Under a moving xylene bath, a removable pan must catch everything that drains or spills. Design its floor and long sides; separate flat plates close the two ends.

Measure from the inner edge of the front door.

1. The drain above travels from 168 to 418 mm behind the door, on the pan's centreline.
2. The pan lies on a flat base and draws out forwards.
3. It passes under two arches, 28 mm wide and 31 mm high, at 68 and 428 mm.
4. The free length is 550 mm.
5. It holds at least 0.28 l of xylene without leaking.
6. We need 200 a year.

The arches limit the section, so the volume has to come from length. A channel 26 mm wide and 28 mm high leaves 1 mm at each side of an arch and 3 mm above.

In 1 mm sheet, the inside is 24 × 27 mm. Holding 0.28 l then takes at least 432 mm. I make the channel 499 mm long, which gives 0.32 l, spans the drain's whole travel and stays within the free length.

The material is 304 stainless, which resists xylene and welds well. One laser-cut strip is folded twice, with an inside radius of 1 mm. Floor and sides have no seam along their length; only the end plates need tight welds.

The channel runs straight to both ends, with no flanges or lips, so nothing catches in the arches as the pan is drawn out.

The part in build123d (millimetres):

```python
"""Drip pan.

PAN's y counts from the front of the housing, 13 mm ahead of the door's inner edge: the channel lies 8 to 507 mm behind that edge.
The solid's own origin is its lowest corner, at the front left.
"""

from functools import cache
from typing import NamedTuple
from build123d import *

RIGHT = (1, 0, 0)
REAR = (0, 1, 0)
FRONT = (0, -1, 0)
UP = (0, 0, 1)


class Run(NamedTuple):
    """From one coordinate to another."""

    lo: float
    hi: float
    mid = property(lambda self: (self.lo + self.hi) / 2)
    size = property(lambda self: self.hi - self.lo)

    def inset(self, by):
        return Run(self.lo + by, self.hi - by)


def about(mid, size):
    return Run(mid - size / 2, mid + size / 2)


def beyond(start, size):
    return Run(*sorted((start, start + size)))


class Span:
    """The room that a piece takes in the machine. Its lowest corner is the piece's origin; it gives the piece's sketch planes."""

    def __init__(self, x, y, z):
        self.x, self.y, self.z = Run(*x), Run(*y), Run(*z)
        self.corner = Vector(self.x.lo, self.y.lo, self.z.lo)
        self.place = Location(self.corner)

    def plane(self, origin, x_dir, z_dir):
        return Plane(Vector(origin) - self.corner, x_dir, z_dir)

    def own(self, *points):
        return [Vector(point) - self.corner for point in points]

    def plan(self, z=None):
        return self.plane((0, 0, self.z.lo if z is None else z), RIGHT, UP)

    def front(self, y=None):
        return self.plane((0, self.y.hi if y is None else y, 0), RIGHT, FRONT)

    def side(self, x=None):
        return self.plane((self.x.lo if x is None else x, 0, 0), REAR, RIGHT)


WIDTH, DEPTH = 390, 565
SKIN = 1.5  # sheet of the covers, bent at an inside radius of one thickness
FOOT_H = 25
BAY = Run(77, 190)  # the loading bay between the two covers
LANE = BAY.mid
BASE = Span(Run(0, WIDTH).inset(3.5), Run(0, DEPTH).inset(3.5), beyond(FOOT_H, 10))
FLOOR = BASE.z.hi
THIN = 1  # sheet of the pan
PAN = Span(about(LANE, 26), (21, 520), beyond(FLOOR, 28))


def outline(*corners, mode=Mode.ADD):
    """A polygon; a third number rounds that corner."""
    with BuildSketch(mode=Mode.PRIVATE) as shape:
        Polygon(*[corner[:2] for corner in corners], align=None)
        for u, v, r in (corner for corner in corners if len(corner) == 3):
            fillet(shape.vertices().sort_by_distance((u, v, 0))[0], r)
    add(shape.sketch, mode=mode)


def bent(span, along, run, points, t=SKIN, r=None):
    """A strip of sheet with square bends. The points lie on one face, and the metal is inside the first bend."""
    run, r = Run(*run), r or t
    plane = {"x": span.side(run.lo), "y": span.front(run.hi), "z": span.plan(run.lo)}[along]
    near = [Vector(point) for point in points]
    legs = [(b - a).normalized() for a, b in zip(near, near[1:])]
    turns = [round(a.cross(b).Z) for a, b in zip(legs, legs[1:])]
    sides = [Vector(-leg.Y, leg.X) * t * turns[0] for leg in legs]
    far = [p + shift for p, shift in zip(near, [sides[0], *(a + b for a, b in zip(sides, sides[1:])), sides[-1]])]

    def face(corners, outer):
        radii = [(), *[(r + t if turn == outer else r,) for turn in turns], ()]
        return [(p.X, p.Y, *radius) for p, radius in zip(corners, radii)]

    with BuildSketch(plane) as section:
        outline(*face(near, turns[0]), *reversed(face(far, -turns[0])))
    extrude(section.sketch, run.size)


def channel(span, along, top, t, r=None, run=None):
    """The floor of a tray with two opposite walls bent up."""
    across, length = (span.y, span.x) if along == "x" else (span.x, span.y)
    bent(span, along, run or length.inset(t + (r or t)), [(across.lo, top), (across.lo, span.z.lo), (across.hi, span.z.lo), (across.hi, top)], t, r)


@cache
def make_drip_pan():
    with BuildPart() as pan:
        channel(PAN, "y", PAN.z.hi, THIN, run=PAN.y)
    return pan.part


result = make_drip_pan()
```
